This half of a rectifier's case (86 x 224 x 362 mm) carries the converter board and closes against a half of 1.21 mm sheet. From the rear face's middle (x right, y forward, u up), that half ends at x=14.8, with M3 holes at x=9.6 (roof and floor y=30, 180, 320; rear u=±47.25), vents to x=11.1 and 9.4 mm tabs, 1.2 long, at u=-33 and 34.5; riveted ears inside its rear wall's top and bottom reach x=6.7 and y=3.6; the board's fixings (y/u) are 12/103, 210/87, 326/103, 326/15.5, 310/-103, 200/-103, 199/-7, 78/30, 31/-49.9 and 31/-96.9, the front unit's 355/15.5 and 350/-76. The output plug needs the rear open to x=38.6 from u=-95.5 to -54.6; from the front enter 80 mm fans at u=-29 and 60, a 56 mm floor tongue and a 2.3 mm latch at x=33.1, hanging 5 mm through the floor from y=320; air leaves at the rear, 12 mm fingers stay out; 10,000 a year.

The case size is fixed, so this half has to close level with its partner, and it must let the exhaust out. A progressive die makes it from galvanised steel 1.21 mm thick, which pays at 10,000 a year and needs no paint. Roof and floor step in by one thickness and reach 9.8 mm under the other half, to its screws. The rear lap is cut back to x = 12 mm, except for two 10 mm ears at the screws; a full lap would cover the vents that reach x = 11.1 mm.

Thirty-six vents of 5.1 x 12 mm open 36 x 61.2 = 2,200 mm² and are too narrow for a 12 mm finger. The side wall leaves 1.8 mm beside each fan, so lanced humps 1.5 mm high centre it. The latch's slot is open at the front edge, so that the latch can slide in with its hook already below the floor.

The model, in build123d:

```python
"""Narrow case half."""

import math
from build123d import *

CASE_W, CASE_H, CASE_D, CASE_MID = 86, 224, 362, 130
SHEET = 1.21  # inside bend radius: one thickness
SIDE, TOP, BEND = CASE_W / 2, CASE_H / 2, 2 * SHEET
CORNER_GAP = 0.2
SEAM_X, SEAM_GAP, SEAM_CORNER = 14.8, 0.1, 2
JOGGLE_ANGLE = 30
JOGGLE_RUN = SHEET / math.tan(math.radians(JOGGLE_ANGLE))
JOGGLE_BLEND = 1.5 * SHEET * math.tan(math.radians(JOGGLE_ANGLE / 2))
JOGGLE_X = SEAM_X + SEAM_GAP + JOGGLE_BLEND
JOGGLE_END = JOGGLE_X + JOGGLE_RUN + JOGGLE_BLEND
LAP_X, LAP_Y = 5, 6  # the narrow half's lap under roof and floor
REAR_LAP_X, REAR_LAP_U = 12, 108
EAR_W = 10
SEAM_TAB_U = (-33, 34.5)
SEAM_TAB_W = 9.4
SEAM_TAB_PLAY = 0.35
SEAM_NOTCH_X = 16.65  # at the middle of the joggle's slope
SEAM_SCREW_X, SEAM_SCREW_U = 9.6, (-47.25, 47.25)
REAR_LAP_GAPS = list(zip([-REAR_LAP_U] + [u + EAR_W / 2 for u in SEAM_SCREW_U], [u - EAR_W / 2 for u in SEAM_SCREW_U] + [REAR_LAP_U]))
LAP_SCREW_Y = (30, 180, 320)
CSK_D, CSK_HOLE = 5.6, 4.2
NUT_HOLE = 4.2
BRIDGE_Y, BRIDGE_L, BRIDGE_W, BRIDGE_H = 344, 18, 6, 1.5
VENT, VENT_PITCH, VENT_X, VENT_ROWS = (5.1, 12), (6.6, 13.5), 35.1, 16
NARROW_VENT_ROWS = 3 * [range(4, VENT_ROWS)]
VENT_U = [(row - (VENT_ROWS - 1) / 2) * VENT_PITCH[1] for row in range(VENT_ROWS)]
NARROW_VENTS = [(VENT_X - k * VENT_PITCH[0], VENT_U[row]) for k, rows in enumerate(NARROW_VENT_ROWS) for row in rows]
SLOT, SLOT_PITCH = (2.6, 7.5), (4.5, 9)
NARROW_SLOTS = [(22.8 + k * SLOT_PITCH[0], -101) for k in range(4)]
DC_WINDOW_X, DC_WINDOW_U = 38.6, (-95.5, -54.6)
BOARD_Y = (6, 331)
STANDOFF_D = 4.2
CONVERTER_BLIND = [(12, 103), (210, 87), (326, 103), (326, 15.5), (310, -103), (200, -103), (199, -7), (78, 30)]
LATCH_NOTCH = (319, BOARD_Y[1], 93)
STANDOFF_HOLE = STANDOFF_D
PLUG_U = -73.4
PLUG_EAR_Y = 31
PLUG_EAR_U = 23.5
PLUG_SCREWS = [(PLUG_EAR_Y, PLUG_U + side * PLUG_EAR_U) for side in (1, -1)]
GRILLE_Y = 145.5
FAN_Y = [GRILLE_Y + side * 44.5 for side in (1, -1)]
TONGUE_W = 56
CARRIER_SCREWS = {-1: [(355, GRILLE_Y), (350, 27)], 1: [(355, GRILLE_Y), (350, 54)]}  # by side of the case: y, z
LATCH_X = 32
LATCH_T = 2.28
LATCH_MID = LATCH_X + LATCH_T / 2
LATCH_SLOT_W = 5
LATCH_SLOT_X, LATCH_SLOT_Y = (LATCH_MID - LATCH_SLOT_W / 2, LATCH_MID + LATCH_SLOT_W / 2), LATCH_NOTCH[0]
CUT = Mode.SUBTRACT


def facing(at, way):
    return Plane(at, z_dir=way).location


SEAM_SEATS = [facing((SEAM_SCREW_X, 0, u), (0, -1, 0)) for u in SEAM_SCREW_U]
LAP_SEATS = [facing((SEAM_SCREW_X, y, side * TOP), (0, 0, side)) for side in (1, -1) for y in LAP_SCREW_Y]
CARRIER_SEATS = {side: [facing((side * SIDE, y, z - CASE_MID), (side, 0, 0)) for y, z in spots] for side, spots in CARRIER_SCREWS.items()}
CONVERTER_STANDOFFS = CONVERTER_BLIND + PLUG_SCREWS


def block(x, y, z):
    """A box between two values on each axis."""
    x, y, z = sorted(x), sorted(y), sorted(z)
    return Solid.make_box(x[1] - x[0], y[1] - y[0], z[1] - z[0], Plane((x[0], y[0], z[0])))


def folded(points, t=SHEET):
    """The section of a sheet whose middle follows the points, bent at an inside radius of one thickness."""
    with BuildSketch() as section:
        with BuildLine():
            FilletPolyline(*points, radius=1.5 * t)
        trace(line_width=t)
    return section.sketch


def turned(*profile):
    """A body of revolution about z, from (radius, z) corners."""
    with BuildPart() as body:
        with BuildSketch(Plane.XZ):
            Polygon(*profile, align=None)
        revolve(axis=Axis.Z)
    return body.part


def countersink():
    """A coined seat for an M3 countersunk head, below z = 0."""
    return turned((0, 0), (0, -SHEET), (CSK_HOLE / 2, -SHEET), (CSK_HOLE / 2, (CSK_HOLE - CSK_D) / 2), (CSK_D / 2, 0))


def fan_guide(side, depth):
    """The hump of a lanced bridge, standing on a side wall at that depth under its outer face."""
    foot, crest = side * (SIDE - depth), side * (SIDE - depth - BRIDGE_H)
    start, end = BRIDGE_Y - BRIDGE_L / 2, BRIDGE_Y + BRIDGE_L / 2
    with BuildPart() as hump:
        with BuildSketch(*[Plane.XY.offset(z - CASE_MID) for z in FAN_Y]):
            Polygon((foot, start), (crest, start + BRIDGE_H), (crest, end - BRIDGE_H), (foot, end), align=None)
        extrude(amount=BRIDGE_W / 2, both=True)
    return hump.part


def tray(side, roof_edge, rear_edge, standoffs):
    """A case half: side wall, roof, floor and rear wall. The edges are (x, depth under the outer face) toward the seam."""
    wall, skin = side * (SIDE - SHEET / 2), SHEET / 2
    flat = side * (SIDE - BEND - CORNER_GAP)
    roof = [(wall, TOP - skin)] + [(x, TOP - skin - depth) for x, depth in roof_edge]
    with BuildPart() as half:
        extrude(Plane.XZ.offset(-CASE_D) * folded(roof[::-1] + [(x, -u) for x, u in roof]), amount=CASE_D - SHEET - CORNER_GAP, dir=(0, -1, 0))
        add(block((flat, side * SIDE), (0, BEND + CORNER_GAP), (-TOP, TOP)), mode=CUT)
        with BuildPart():
            extrude(folded([(wall, BEND + CORNER_GAP), (wall, skin)] + [(x, skin + depth) for x, depth in rear_edge]), amount=TOP, both=True)
            for end in (1, -1):  # corner reliefs
                add(block((flat, side * SIDE), (0, 2 * BEND), (end * (TOP - BEND - CORNER_GAP), end * TOP)), mode=CUT)
        with Locations((0, CASE_D, -TOP)):  # a notch for the fan carrier's tongue
            Box(TONGUE_W + 2 * CORNER_GAP, 2 * (SHEET + CORNER_GAP), 3 * BEND, mode=CUT)
        add(fan_guide(side, SHEET))
        add(fan_guide(side, 0), mode=CUT)
        with BuildSketch(Plane.YZ.offset(wall)):
            with Locations(standoffs):
                Circle(STANDOFF_HOLE / 2)
        extrude(amount=SHEET, both=True, mode=CUT)
        with Locations(CARRIER_SEATS[side]):
            add(countersink(), mode=CUT)
    return half.part


def seam_corners(half, x):
    """The rear wall's upper and lower corner at the seam."""
    return [half.edges().sort_by_distance((x, SHEET / 2, end * TOP))[0] for end in (1, -1)]


joggle = [(JOGGLE_X + JOGGLE_RUN, 0), (JOGGLE_X, SHEET), (LAP_X, SHEET)]
with BuildPart() as half:
    add(tray(1, joggle, joggle, CONVERTER_STANDOFFS))
    for end in (1, -1):  # the laps stop short of the corners
        add(block((0, JOGGLE_END), (0, LAP_Y), (end * REAR_LAP_U, end * TOP)), mode=CUT)
    fillet(seam_corners(half, JOGGLE_END), SEAM_CORNER)
    for span in REAR_LAP_GAPS:  # the rear lap keeps clear of the vents
        add(block((0, REAR_LAP_X), (0, BEND), span), mode=CUT)
    slope_y = 1.5 * SHEET - SHEET * (SEAM_NOTCH_X - JOGGLE_X) / JOGGLE_RUN
    with Locations([Pos(SEAM_NOTCH_X, slope_y, u) * Rot(0, 0, -JOGGLE_ANGLE) for u in SEAM_TAB_U]):  # notches for the wide half's tabs
        Box(EAR_W, EAR_W, SEAM_TAB_W + 2 * SEAM_TAB_PLAY, align=(Align.MAX, Align.CENTER, Align.CENTER), mode=CUT)
    add(block((0, DC_WINDOW_X), (0, BEND), DC_WINDOW_U), mode=CUT)
    with BuildSketch(Plane.XZ):
        for size, places in ((VENT, NARROW_VENTS), (SLOT, NARROW_SLOTS)):
            with Locations(places):
                Rectangle(*size)
    extrude(amount=-SHEET, mode=CUT)
    with Locations(SEAM_SEATS + LAP_SEATS):
        Hole(NUT_HOLE / 2, 2 * SHEET)
    add(block(LATCH_SLOT_X, (LATCH_SLOT_Y, CASE_D), (-TOP, SHEET - TOP)), mode=CUT)

result = half.part
```
